- Contact lever of one circuit breaker pole: 75 A steady, 10 kA in a fault, when it must blow open against its spring.
- Datum: its pivot, a 3 mm pin in an insulating crossbar; x to the load end, z to the front.
- It moves in a 3.5 mm slot in the crossbar.
- Tip: 6 x 3.6 x 1.5 mm, brazed on a seat centred at (-25.4, -2.1), tilted 6°.
- Spring: 7 mm outside, pushes up at (12.5, 6.9) with 12 N at rest; it needs centring.
- Stops on the crossbar: a wall at x 6.6 below z -3 for rest; a face at z 0, beyond x 18, to be met after 24° of lift.
- A braid, 8 mm wide, is brazed on at z 12 from x 9.5.
- At least 5 N at the tip.
- Yearly need: 600,000.

Everything this lever does happens in one plane, so a flat blank is enough. It is copper, 3.04 mm thick, blanked and silver plated, with 0.25 mm of play each side in the slot.

The spring acts 12.5 mm from the pivot and the tip lies 25.5 mm away, which gives 12 x 12.5 / 25.5 = 5.9 N as the contacts touch, and about 8 N once they are fully closed.

A heel at x 6.5 meets the crossbar's wall at rest. The tail's underside lies on a ray at 24° from the pivot, so it lands flat on the second stop when the arm is blown open. A nib 1.5 mm deep sits inside the spring and centres it.

Most of the arm has about 20 mm² of copper. Beside the spring seat it narrows to 3.9 mm, or 12 mm². That is 6.3 A/mm², acceptable over a few millimetres between wider sections.

The part in build123d (millimetres):

```python
"""Moving arm."""

from math import radians, tan
from build123d import *

FLOOR = 5
STRAP_T = 1.9
ARM_T = 3.04
CROSSBAR_AT = Vector(15, 15)
CRANK = 13.5
PIVOT = 3
PLAY = 0.1
HEEL_X = 6.5
CONTACT_X = -24
TIP_T = 1.5
WIPE, ARM_LIFT = 6, 24  # 2.7 of overtravel at the tip (1.8 with the pins' play); a short circuit blows it 8 further open
TAIL_SPRING = 12.5
TAIL_SEAT = 6.9
TAIL_TOP = 12
CUT = Mode.SUBTRACT


def turned(point, angle):
    return Vector(point).rotate(Axis.Z, angle)


def polar(radius, angle):
    return turned((radius, 0), angle)


LOOP_TOP = FLOOR + 4 * STRAP_T
TIP_SEAT = turned(Vector(CONTACT_X + CRANK, LOOP_TOP + 2 * TIP_T) - CROSSBAR_AT, WIPE)


def outline(*corners, r=0, mode=Mode.ADD):
    """A polygon with rounded corners, for a sketch."""
    with BuildSketch(mode=Mode.PRIVATE) as polygon:
        Polygon(*corners, align=None)
        if r:
            fillet(polygon.vertices(), r)
    add(polygon.sketch, mode=mode)


nib = [(TAIL_SPRING + x, TAIL_SEAT + z) for x, z in ((-3.8, -1.3), (-3.8, 0), (-2.4, 0), (-1.9, -1.5), (1.9, -1.5), (2.4, 0))]
tail = [(TAIL_SEAT / tan(radians(ARM_LIFT)), TAIL_SEAT), polar(20.4, ARM_LIFT), (16.8, TAIL_TOP), (8.6, TAIL_TOP)]
with BuildPart() as arm:
    with BuildSketch(Plane.XZ):
        outline(TIP_SEAT - polar(3.6, WIPE), TIP_SEAT + polar(4, WIPE), (-19, -1.4), (-8, -3.4), (-3, -5), (HEEL_X, -5), (HEEL_X, -3),
                (5.4, 0), (6, 3.2), *nib, *tail, (5.2, 9), (-4.5, 2.7), (-13, 3.8), (-20, 5.2),
                TIP_SEAT + Vector(-4.6, 6), TIP_SEAT + Vector(-4.6, 2), r=0.4)
        Circle((PIVOT + PLAY) / 2, mode=CUT)
    extrude(amount=ARM_T / 2, both=True)

result = arm.part
```
